Four of these close round the flange of a wire reel on a lifting gripper, 240 a year. Each sits on the end of a steel finger, touches the rim and reaches behind it.

Radii are from the reel's axis; heights are from the finger's face, along that axis.

- Reel flange: 268 mm across, painted steel. Its rim lies between heights 18.2 and 26.2 mm, and its edges are rounded to a radius of 3.9 mm.
- A round steel post, 9.5 mm across and 24 mm high, stands on the finger at radius 144 mm. It has an M4 cross thread at height 14 mm, reached from outside.
- The fingers swing inward to close. A reel that sits a little short must be pulled into place.
- Squeeze: about 60 N on the rim. If the main grip slips, up to 250 N along the axis.
- The paint must not be scratched. Worn pieces are changed on site.

The hooked shape with crossing holes would need a mould with slides, which 240 a year do not repay. Printed PA12 needs no tooling, and it is soft enough to spare the flange's paint.

The body is a block 24 mm wide and 37 mm high. Its inner face stands at radius 134.2 mm, beside the rim. Above the rim a lip reaches 8 mm inward. Its underside starts 0.5 mm below the rim's back at the root and rises to 3 mm behind it at the point, so it catches a reel up to 3 mm short and draws it in as the finger closes. On the rounded rim the ramp stops pulling with the reel about 0.4 mm short, and that gap lets the lip close over a reel that is already in place. With the whole underside 3 mm higher, the reel would stay about 3.4 mm short.

The lip is 11.3 mm thick at its root. With 250 N acting 6 mm out, the bending stress is about 3 MPa.

A blind hole 10 mm across and 25 mm deep slips over the post and leaves about 4 mm of wall at the thinnest place. One M4 screw from outside holds the piece, so changing it takes one key.

The part in OpenSCAD (millimetres):

```openscad
// Finger tip. Bears on the rim of the reel's flange, and its lip reaches behind it.
//
// x is the radius from the reel's axis; y runs along that axis, and the finger's face lies at y = 49.76.

$fn = 96;
eps = 0.01;

PLATE = 4.76;
CLEAR_4 = 4.5;  // ISO 273 clearance hole for M4
REEL_Y = 68;
REEL_D = 268;
REEL_RIM = 8;
FINGER_Y = 45;
TIP_R = 144;
TIP_POST = [9.525, 24];
TIP_W = 24;
TIP_OUT = 153;
TIP_L = 37;
TIP_LIP = [[8, 7.5], [8, 3], [6, 1], [0, -0.5]];  // inside the rim, and behind it: the ramp draws in a short reel to about 0.4, as the rim is rounded
TIP_ROUND = 4;

BLADE_BACK = FINGER_Y + PLATE;
TIP_SCREW_Y = BLADE_BACK + 14;

rim = REEL_D / 2 + 0.2;
end = BLADE_BACK + TIP_L;

module tip_profile() {
    polygon(concat(
        [[rim, BLADE_BACK], [TIP_OUT, BLADE_BACK]],
        [for (k = [0 : $fn / 4])
            let (a = k * 360 / $fn)
            [TIP_OUT - TIP_ROUND + TIP_ROUND * cos(a), end - TIP_ROUND + TIP_ROUND * sin(a)]],
        [[rim, end]],
        [for (p = TIP_LIP) [rim - p[0], REEL_Y + REEL_RIM + p[1]]]
    ));
}

module tip() {
    difference() {
        linear_extrude(height = TIP_W, center = true)
            tip_profile();

        // post
        translate([TIP_R, BLADE_BACK - eps, 0])
            rotate([-90, 0, 0])
                cylinder(r = TIP_POST[0] / 2 + 0.25, h = TIP_POST[1] + 1 + eps);

        // screw, from the outside into the post's hole
        translate([TIP_R, TIP_SCREW_Y, 0])
            rotate([0, 90, 0])
                cylinder(d = CLEAR_4, h = TIP_OUT - TIP_R + eps);
    }
}

tip();
```
